A lift carriage finds its zero height by a sensor that looks straight up at it, and this bracket holds the sensor to the front of a vertical sheet. The sensor is a threaded M8 × 1 barrel, 44 mm long, held by two thin nuts. Its axis stands 21 mm ahead of the sheet. The sheet has two M4 threads on a level line, 13 and 28 mm to one side of the axis; the sensor's upper end must be 39 mm above that line and be adjustable. Between sensor and sheet, the carriage's plate comes down to 27 mm above the line, and to 19 mm when it squeezes its buffers. A stored tote's feet come as near as 34 mm to the sheet. The sensor weighs 16 g, but may be knocked during repairs. The hall is dry, and 300 brackets are needed each year.

An angle is the simplest shape that puts a vertical barrel in front of a vertical sheet. This one is 2 mm DC01, laser-cut, bent once and zinc plated.

The upper leg reaches 29 mm forward, which leaves 8 mm beyond the sensor's axis for its nuts and stays 5 mm clear of the tote's feet. Its 8.3 mm hole lets the barrel slide, so the nuts above and below set the height. The leg's top lies 17 mm above the screws' line, which leaves 2 mm under the carriage's plate at its very lowest.

The other leg hangs 25 mm down the sheet and takes two M4 screws in 4.5 mm holes. They sit beside the sensor, not behind it, because the barrel hangs in front of the leg and would block the driver. That offset makes the bracket 47 mm wide. Two screws also keep it from turning when knocked.

The part in OpenSCAD (millimetres):

```openscad
/*
Home bracket, drawn in its place on the vehicle: z is up and the front is -x.

The sheet's front face is x = 220, the sensor's axis stands at x = 199, y = -135, and the sheet's two threads lie at z = 268.
*/

$fn = 96;
eps = 0.01;

CLEAR_4 = 4.5;  // clearance hole
COVER = 2;
STEP_X = 220;
SILL_Z = 283;
HOME_X = 199;
HOME_Y = -135;
HOME_SCREWS = [[-122, 268], [-107, 268]];

top = SILL_Z + COVER;

// A quarter circle's points, from one angle to the other.
function arc(centre, r, from, to, steps = 24) =
    [for (i = [0:steps])
        let (a = from + (to - from) * i / steps)
        centre + r * [cos(a), sin(a)]];

module bore(d, length) {
    translate([0, 0, -eps])
        cylinder(d = d, h = length + 2 * eps);
}

// The section of a bent sheet: the outer face runs through the corners; radius is inside the bend.
module bent(start, corner, end, thickness, radius) {
    centre = corner - (radius + thickness) * [1, 1];
    polygon(concat(
        [start],
        arc(centre, radius + thickness, 90, 0),
        [end, end - [thickness, 0]],
        arc(centre, radius, 0, 90),
        [start - [0, thickness]]
    ));
}

difference() {
    translate([0, -100, 0])
        rotate([90, 0, 0])
            linear_extrude(47)
                bent([HOME_X - 8, top], [STEP_X, top], [STEP_X, 260], COVER, COVER);

    translate([HOME_X, HOME_Y, SILL_Z])
        bore(8.3, COVER);

    for (s = HOME_SCREWS)
        translate([STEP_X - COVER, s[0], s[1]])
            rotate([0, 90, 0])
                bore(CLEAR_4, COVER);
}
```
